This piece covers the inner face of a hollow leg that carries the trays of a hospital robot, hiding the frame while taking wiping and light knocks; 2,000 are needed a year. Measured from the floor and the leg's midline, it lies on flat steel brackets with screw rows at 700 and 929 mm: heads 9.5 mm across at ±28 and ±48 mm, heads 8 mm across at ±107 mm, and free M3 threads at ±82 mm. A shelf 210 mm wide passes through it between 727 and 730 mm, another shelf's underside is at 956 mm, the bend that joins each shelf to its bracket reaches 3 mm below the shelf's underside, foot screws at 546 mm have heads reaching ±53 mm, and the room is 216 mm wide where it starts at 526 mm, 230 mm wide at 556 mm and 235 mm wide from 600 mm up.

It is a flat cover with many openings and no real load, so I die-cut it from 2 mm ABS sheet. One stroke makes the outline and all the holes.

- The outline is 214 mm wide at the foot and 234 mm above, following the room. It runs from 529 to 952.5 mm and ends 3.5 mm under the upper shelf.
- A slot of 212 × 7.5 mm lets the lower shelf through.
- Holes of 11 and 10 mm clear the frame's screw heads, so the sheet lies flat on the brackets. The outermost holes leave 5 mm of sheet to the edge.
- Four 3.4 mm holes at ±82 mm take M3 screws into the free threads.
- A notch 120 mm wide, up to 554 mm, clears the foot screws.

CAD program (build123d, mm):

```python
"""Leg liner."""

from build123d import *

PLINTH = [(246.5, 22), (244, 79, 7), (233, 79, 2), (231, 119, 6)]
LOWER_SKIRT = [(246.5, 97), (243, 180, 7)]
UPPER_SKIRT = [(245.7, 262), (243, 204, 5)]
CONE = [(245, 237), (236, 318, 330), (177, 458, 4)]
NECK = [(181, 442), (160, 511, 4)]
COLLAR = [(177, 495), (175.5, 513, 6), (146, 582, 5), (137, 582, 3.5), (135, 577, 1)]
PLINTH_TOP, SLOT_FLOOR, SLOT_TOP, CONE_TOP, NECK_TOP, DECK_Z = (p[-1][1] for p in (PLINTH, LOWER_SKIRT, UPPER_SKIRT, CONE, NECK, COLLAR))
OPENING_Y = 128
TRAY_LEVELS = (741, 970)
TRAY_UNDER = 11
LINER_T, LINER_HALF, LINER_FOOT = 2, 117, 529
PLATE_T = 5
TOP_Z = NECK_TOP + PLATE_T
CLEAR = {3: 3.4, 4: 4.5, 5: 5.5, 6: 6.6, 8: 9}  # clearance holes
SIDES = {"left": 1, "right": -1}


def paired(*points):
    """The points and their mirror images across the robot."""
    return [(s * x, *rest) for s in SIDES.values() for x, *rest in points]


SHEET = 3
LINER_Y = OPENING_Y + 2
UPRIGHT_X = 38
SLOT_X = [x for x, in paired((UPRIGHT_X - 10,), (UPRIGHT_X + 10,))]
FOOT_W = 116
FOOT_SCREW_Z = TOP_Z + 30
SHELF_HALF = 105
BRACKET_SCREW, LINER_SCREW_X, BLOCK_X = 30, 82, 107  # the row of screws below a bracket's top
SCREW_ROWS = [z - TRAY_UNDER - BRACKET_SCREW for z in TRAY_LEVELS]


def outline(corners):
    """A face through corners (x, y) or (x, y, radius)."""
    with BuildSketch() as sketch:
        with BuildLine():
            Polyline(*[c[:2] for c in corners], close=True)
        make_face()
        for x, y, r in [c for c in corners if len(c) > 2]:
            fillet(sketch.vertices().sort_by_distance((x, y, 0))[0], r)
    return sketch.sketch


def symmetric(half):
    return outline(half + [(-c[0], *c[1:]) for c in half[::-1]])


def holes(*groups):
    """Circles, from groups of (diameter, centres)."""
    with BuildSketch() as sketch:
        for d, centres in groups:
            with Locations(*centres):
                Circle(d / 2)
    return sketch.sketch


top = TRAY_LEVELS[1] - TRAY_UNDER - 2 * SHEET - 0.5
with BuildPart() as liner:
    with BuildSketch(Plane.XZ.offset(LINER_Y)):
        add(symmetric([(107, LINER_FOOT, 2), (114, LINER_FOOT + 30), (LINER_HALF, LINER_FOOT + 75), (LINER_HALF, top)]))
        with Locations((0, TRAY_LEVELS[0] - TRAY_UNDER - SHEET)):
            RectangleRounded(2 * SHELF_HALF + 2, 2 * SHEET + 1.5, 1, mode=Mode.SUBTRACT)
        for z in SCREW_ROWS:
            add(holes((11, [(x, z) for x in SLOT_X]), (10, paired((BLOCK_X, z))), (CLEAR[3], paired((LINER_SCREW_X, z)))), mode=Mode.SUBTRACT)
        with Locations((0, LINER_FOOT)):  # clears the heads of the foot screws
            RectangleRounded(FOOT_W + 4, 2 * (FOOT_SCREW_Z + 8 - LINER_FOOT), 4, mode=Mode.SUBTRACT)
    extrude(amount=LINER_T)

result = liner.part
```
